This part closes the front of a tiller's rotor chamber, so that stones can't fly out towards the tractor. It is one half of the width; an identical half continues it on the other side of the machine's middle.

Datum: x forwards from the rotor's axis, z up from the lowest point of the blades' circle (radius 215, centre at z 215). The blades move upwards at the front and need about 100 mm of free depth there for the soil they lift.

- Above is the hood, 4 mm thick, falling forwards at 37° and ending at (250, 355). You fasten beneath it with M10 bolts on a line through (234, 367), 88.5, 358.5 and 628.5 from the middle.
- An end plate's inner face stands 717 from the middle.
- In work the ground lies at z 100 or lower, and loose stones on it must pass under you.

Expect stone strikes from inside and wet soil. Yearly need: 600.

Stones strike this cover, but it carries no other load, so 4 mm mild steel S235 is enough. It is laser cut and folded, with 6 mm inside radii.

The top runs parallel to the hood's slope and laps 40 mm under it. Soil thrown up from inside then slides over the joint and not into it. Three 11 mm holes in the lap take the bolts.

The slope goes on to x 341, where the sheet turns straight down. Its inner face is there 124 mm in front of the blades' circle, which gives the lifted soil its room. At z 152 the sheet turns back towards the rotor by 32 mm. This fold stiffens the long lower edge, which nothing else supports between the ends. The edge stays about 32 mm above the ground at full depth, so loose stones up to about 30 mm high pass under it. Larger ones strike the sheet there, and are pressed into the soil or pushed ahead. So the part as drawn misses the need that loose stones pass under it.

The fold must move up by 70 mm, to z 222. The edge is then about 102 mm above the ground, and stones up to about 100 mm high pass. So that none fly out through the taller gap, a rubber flap must hang from the sheet's front face down to z 120; passing stones push it aside, and it is too short to reach the blades. Try it on stony ground before the series. Stones over 100 mm would still strike the sheet and must be cleared away first; the 124 mm in front of the blades would hardly take them anyway.

The half is 717 mm long and butts against the end plate and the other half for welding.

CAD program (OpenSCAD, mm):

```openscad
// Apron. x and y here are the brief's x and z; z runs along the machine's width.

$fn = 96;

HALF = 725;
PLATE = 8;
HOOD_T = 4;
INNER = HALF - PLATE;
DECK = 462;
HOOD_KNEE = [110, DECK - HOOD_T / 2];
HOOD_SLOPE = -37;
HOOD_FRONT = 175;
LAP = 40;  // how far the apron laps under the front slope
APRON_FOOT = [[341, 152], [309, 134]];
LAP_PITCH = 270;
M10 = 11;

function toward(point, length, angle) = point + length * [cos(angle), sin(angle)];

// Direction of the path's i-th leg
function way(path, i) = atan2(path[i + 1].y - path[i].y, path[i + 1].x - path[i].x);

// Arc about the centre of a bend, from one leg to the next
function bend(centre, r, before, turn) =
    let (steps = ceil($fn * abs(turn) / 360))
    [for (k = [0 : steps]) toward(centre, r, before + turn * k / steps - 90 * sign(turn))];

// One face of the sheet: hand is 1 for the left of the path, -1 for the right
function face(path, t, radius, hand) = [
    for (i = [0 : len(path) - 1])
        let (
            before = way(path, max(i - 1, 0)),
            after = way(path, min(i, len(path) - 2)),
            turn = (after - before + 540) % 360 - 180,
            inside = sign(turn),
            middle = radius + t / 2,
            centre = toward(path[i], inside * middle / cos(turn / 2), before + turn / 2 + 90)
        )
        each turn == 0
            ? [toward(path[i], hand * t / 2, before + 90)]
            : bend(centre, middle - inside * hand * t / 2, before, turn)
];

// A sheet bent along a middle line.
module folded(path, t, radius, width) {
    left = face(path, t, radius, 1);
    right = face(path, t, radius, -1);
    linear_extrude(width)
        polygon(concat(right, [for (i = [len(left) - 1 : -1 : 0]) left[i]]));
}

top = toward(toward(HOOD_KNEE, HOOD_FRONT - LAP, HOOD_SLOPE), -HOOD_T, HOOD_SLOPE + 90);
x = APRON_FOOT[0].x;
knee = [x, top.y + (x - top.x) * tan(HOOD_SLOPE)];

module lap_holes() {
    centre = toward(HOOD_KNEE, HOOD_FRONT - LAP / 2, HOOD_SLOPE);
    for (i = [-1 : 1])
        translate([centre.x, centre.y, INNER / 2 + i * LAP_PITCH])
            rotate([90, 0, HOOD_SLOPE])
                cylinder(d = M10, h = 20, center = true);
}

difference() {
    folded(concat([top, knee], APRON_FOOT), HOOD_T, 6, INNER);
    lap_holes();
}
```
